A sloping service hatch at the back of a robot's turret is closed by a flat steel sheet 3 mm thick. The joint must keep out paper dust, condensation and splashes, and must survive repeated opening. Measure u up the slope from its lower edge and v to the left from the centre plane, in mm.

- The sheet covers u = 4 to 164 and v = −167 to 192, with 6 mm corners.
- The opening covers u = 32 to 136 and v = −146 to 170, with 12 mm corners. It must stay clear for hands and cables.
- Six M5 screws pass through at u = 14 and 154, each at v = −153, 12 and 177.
- The screws are up to 165 mm apart, and the sheet flexes between them.
- Indoor air, 5 to 40 °C.
- 150 a year.

A thin sheet held at 165 mm intervals cannot press a hard gasket evenly. The seal is therefore soft closed-cell EPDM foam, 3 mm thick and squeezed to 2 mm. That 1 mm of squeeze takes up the sheet's bow, and closed cells do not soak up water.

Nothing hard stops the sheet at 2 mm, and an M5 screw at full torque would crush the foam around it. Each screw is therefore turned only 1¼ turns past the point where its head meets the sheet, which is 1 mm at a pitch of 0.8 mm. Fresh threadlocker holds it there after each opening.

The outline matches the sheet, so nothing sticks out to be torn. The window matches the opening. The frame between them is 28 mm wide above and below and 21 to 22 mm at the sides, so foam lies on both sides of every 5.5 mm screw hole.

It is laser-cut in one piece, without joints at the corners where water could pass. No cutting die is needed for 150 a year.

CAD program (build123d, mm):

```python
"""Hatch gasket."""

import math
from dataclasses import dataclass, replace
from build123d import *

SHEET = 3.04  # 11 gauge
FOAM = 3
FOAM_SET = 2
TUB_NEAR = -170
TUB_FAR = 195
TUB_BACK = -354
TUB_TOP = 463
TUB_SLOPE = ((TUB_BACK, 325), (-255, TUB_TOP))  # the rear cover lies here


def joined(turns):
    """The face inside arcs (start, middle, end) that straight lines join; a sharp corner has no middle."""
    edges = []
    for (start, middle, end), following in zip(turns, turns[1:] + turns[:1]):
        if middle is not None:
            edges.append(Edge.make_three_point_arc(start, middle, end))
        edges.append(Edge.make_line(end, following[0]))
    face = Face(Wire(edges))
    return face if face.normal_at().Z > 0 else joined([turn[::-1] for turn in turns[::-1]])


def outline(*corners):
    """The face inside the corners (u, v) or (u, v, radius)."""
    turns = []
    for before, (u, v, *radius), after in zip(corners[-1:] + corners, corners, corners[1:] + corners[:1]):
        p = Vector(u, v)
        a, b = (Vector(before[:2]) - p).normalized(), (Vector(after[:2]) - p).normalized()
        half, r = math.radians(a.get_angle(b)) / 2, sum(radius)
        turns.append((p + a * (r / math.tan(half)), p + (a + b).normalized() * (r / math.sin(half) - r), p + b * (r / math.tan(half))) if r else (p, None, p))
    return joined(turns)


def oblong(u0, u1, v0, v1, r=0):
    return outline((u0, v0, r), (u1, v0, r), (u1, v1, r), (u0, v1, r))


def disc(r, u=0, v=0):
    return Face(Wire.make_circle(r, Plane((u, v, 0))))


def turned(*corners):
    """A solid of revolution about z, from its corners (radius, z) or (radius, z, corner radius)."""
    with BuildPart() as body:
        revolve(Plane.XZ * outline(*corners), Axis.Z)
    return body.part


PITCH = {3: 0.5, 4: 0.7, 5: 0.8, 6: 1, 8: 1.25, 10: 1.5, 12: 1.75, 16: 2}
TAP_DRILL = {3: 2.5, 4: 3.3, 5: 4.2, 6: 5, 8: 6.8, 10: 8.5, 12: 10.2, 16: 14}
CLEARANCE = {3: 3.4, 4: 4.5, 5: 5.5, 6: 6.6, 8: 9, 10: 11, 12: 13}
COUNTERBORE = {4: 8, 5: 9.5, 6: 11, 8: 14.5, 10: 17.5, 12: 20}
DRILL_POINT = 0.3  # length of a 118 degree point, in diameters


@dataclass(frozen=True)
class Hole:
    """A drilled hole. Its place is the mouth, with z out of the metal."""

    at: Location
    d: float
    depth: float
    tap: float = 0
    pitch: float = 0
    thread: float = 0  # depth
    sink_d: float = 0
    sink: float = 0
    reamed: bool = False
    lead_in: float = 0

    @property
    def mouth(self):
        return self.sink_d if self.sink else self.tap or self.d

    def solid(self):
        steps = [(self.sink_d, self.sink)] * bool(self.sink) + [(self.tap, self.thread)] * bool(self.tap) + [(self.d, self.depth)]
        corners, z = [(0, 0)], 0
        for d, depth in steps:
            corners += [(d / 2, -z), (d / 2, -depth)]
            z = depth
        if self.lead_in:
            corners[1:2] = [(self.mouth / 2 + self.lead_in, 0), (self.mouth / 2, -self.lead_in)]
        return self.at * turned(*corners, (0, -z - DRILL_POINT * self.d))


def tapped(at, m, thread, pitch=0, **more):
    pitch = pitch or PITCH[m]
    return Hole(at, TAP_DRILL[m] if pitch == PITCH.get(m) else m - pitch, round(thread + 2 * pitch + 0.5), m, pitch, thread, **more)


class Pattern:
    def on(self, place):
        return replace(self, at=place * self.at)

    def within(self, place):
        return self.on(place.inverse())


@dataclass(frozen=True)
class Bolts(Pattern):
    """Cap screws through a joint, set with threadlocker. Its place is the joint's face, with z toward the heads, which bear grip above it, sink below the surface."""

    m: int
    length: int
    at: Location
    spots: tuple
    grip: float
    sink: float = 0
    washer: float = 0  # the thickness of a captive one

    def clear(self):
        top = self.grip + self.sink
        return [Hole(self.at * Pos(u, v, top), CLEARANCE[self.m], top + 1, sink_d=COUNTERBORE.get(self.m), sink=self.sink) for u, v in self.spots]

    def threads(self, wall=0):
        """Blind, or tapped right through a wall so thick, where no grease lies behind it."""
        depth = max(self.length - self.grip - self.washer + 1.5 * PITCH[self.m] + 0.5, wall + 2.2 * PITCH[self.m])
        return [tapped(self.at * Pos(u, v), self.m, math.ceil(depth)) for u, v in self.spots]

    def places(self):
        return [self.at * Pos(u, v, self.grip) for u, v in self.spots]


def machine(*features):
    """Takes faces, seats and holes off the part that is being built."""
    add([f.solid() for f in features], mode=Mode.SUBTRACT)


SLOPE = Vector(TUB_SLOPE[1]) - Vector(TUB_SLOPE[0])
HATCH_FACE = Plane((TUB_SLOPE[0][0], 0, TUB_SLOPE[0][1]), (SLOPE.X, 0, SLOPE.Y), (-SLOPE.Y, 0, SLOPE.X)).location  # x runs up the slope
HATCH_BOLTS = Bolts(5, 12, HATCH_FACE, tuple((u, v) for u in (14, SLOPE.length - 16) for v in (-153, 12, 177)), FOAM_SET + SHEET)


def screw_holes(bolts):
    return [disc(CLEARANCE[bolts.m] / 2, u, v) for u, v in bolts.spots]


HATCH_WINDOW = oblong(32, SLOPE.length - 34, -146, 170, 12)
HATCH_OUTLINE = oblong(4, SLOPE.length - 6, TUB_NEAR + 3, TUB_FAR - 3, 6)
face = HATCH_OUTLINE
thickness = FOAM
cutouts = [HATCH_WINDOW, *screw_holes(HATCH_BOLTS)]
holes = ()

with BuildPart() as sheet:
    with BuildSketch():
        add(face)
        if cutouts:
            add(list(cutouts), mode=Mode.SUBTRACT)
    extrude(amount=thickness)
    if holes:
        machine(*holes)

result = sheet.part
```
